The welder levels the robot by turning an M8x1 rod by hand. We need the piece he holds, which also guides the rod's front end.

Take the front face of the aluminium support block as datum. The block has a 12 mm bore, 12 deep from that face, on the rod's axis. The rod's end stands 12.1 mm in front of the face. A thrust bearing behind the block takes the main push of up to 1.9 kN; your part takes the lighter pull the other way, against the block's face. Turning needs up to 2 N m.

A sheet wall runs parallel to the axis, 24 mm away. The part must not work loose on the rod, and must come off for service. Rain, grit and gloves are normal. We need 40 a year.

Two jobs meet here, a grip and a journal, so one turned piece in 303 stainless does both and stands the rain.

The rim is 42 mm across, 3 mm short of the wall. At 2 N m the hand pushes 2 / 0.021 ≈ 95 N at the rim, so the rim, drawn plain here, needs a knurl for gloves. The rim is 22 mm long with 1.5 mm chamfers.

Behind it an 11.94 mm spigot runs in the 12 mm bore. It is 11.5 long, so it stops short of the bore's floor and the broad shoulder takes the pull on the block's face. The M8x1 thread starts in the spigot and goes 14 mm past the shoulder, so the rod is held over more than 23 mm. An M5 set screw from the side, 8 mm in front of the shoulder, locks the knob. Straight on the rod it would bruise the thread, and the knob could jam on the bruise on its way off. So a brass plug, 4 mm across and 3 long, must go in under the screw; then the knob comes off again.

The part in OpenSCAD (millimetres):

```openscad
// Tilt knob. z runs forward along the rod's axis; z = 0 is the shoulder, 0.1 in front of the block's face.

$fn = 128;
eps = 0.01;

TILT_THREAD = [8, 1];
TILT_KNOB = [42, 22];
TILT_JOURNAL = [12, 12];
TILT_THREAD_END = 13;
TILT_SET_SCREW_Z = 8;

TILT_SPIGOT = TILT_JOURNAL[1] - 0.5;

d = TILT_KNOB[0];
high = TILT_KNOB[1];
size = TILT_THREAD[0];
pitch = TILT_THREAD[1];
r = (TILT_JOURNAL[0] - 0.06) / 2;

module rod(d, z0, z1) {
    translate([0, 0, z0])
        cylinder(d = d, h = z1 - z0);
}

module knob() {
    difference() {
        rotate_extrude()
            polygon([
                [0, -TILT_SPIGOT],
                [r - 0.3, -TILT_SPIGOT],
                [r, 0.3 - TILT_SPIGOT],
                [r, 0],
                [d / 2 - 1.5, 0],
                [d / 2, 1.5],
                [d / 2, high - 1.5],
                [d / 2 - 1.5, high],
                [0, high]
            ]);
        rod(size - pitch, -TILT_SPIGOT - eps, high + eps);
        rod(size, -TILT_SPIGOT - eps, TILT_THREAD_END + 1);
        translate([d / 2, 0, TILT_SET_SCREW_Z])
            rotate([0, -90, 0])
                rod(5, -eps, d / 2);
    }
}

knob();
```
